A 254 mm saw blade is clamped between two flanges on an arbor with a 5/8-12 left-hand thread, and this part tightens them. It bears on the loose flange's outer face, 32 mm in diameter with a 16 mm bore, beyond which the thread runs on for 22 mm and a closed cover stands at 26 mm; during a blade change the cover is open, and an 8 mm key in the arbor's end holds it against the spanner. Starting brings up to 25 × 31 / 36 = 21.5 N m to the blade, which friction at 28 mm radius must carry, so the clamping force is 21.5 / (0.15 × 0.028) = 5.1 kN; the nut is undone at every blade change, among wood dust, and 600 are made a year.

No common nut has a 5/8-12 left-hand thread, so I make one from hexagon bar in C45, which stands repeated spanner use better than mild steel. The bar brings its flats with it, and the lathe only faces, bores, threads and chamfers.

It is 24 mm across flats, the size of an M16 nut, so the user needs no special spanner, and about 4 mm of steel is left outside the thread. A thickness of 12 mm gives 12 / 2.12 = 5.7 threads. About 10 mm of arbor stands out beyond it, and the thread goes right through, because the holding key has to reach the arbor's end.

Both ends are chamfered down to a 23 mm face, so the nut works either way round. On the flange that face bears with 5100 / 214 = 24 MPa. The nut is blackened.

The model, in CadQuery:

```python
"""Arbor nut."""

import math
import cadquery as cq

BLADE_BORE = 15.875


def make_arbor_nut():
    profile = (
        cq.Workplane("XZ")
        .polyline([(BLADE_BORE / 2, 0), (11.5, 0), (14.5, 1.7), (14.5, 10.3), (11.5, 12), (BLADE_BORE / 2, 12)])
        .close()
        .revolve(360, (0, 0, 0), (0, 1, 0))
    )
    return cq.Workplane("XY").polygon(6, 2 * 24 / math.sqrt(3)).extrude(12).intersect(profile)


result = make_arbor_nut()
```
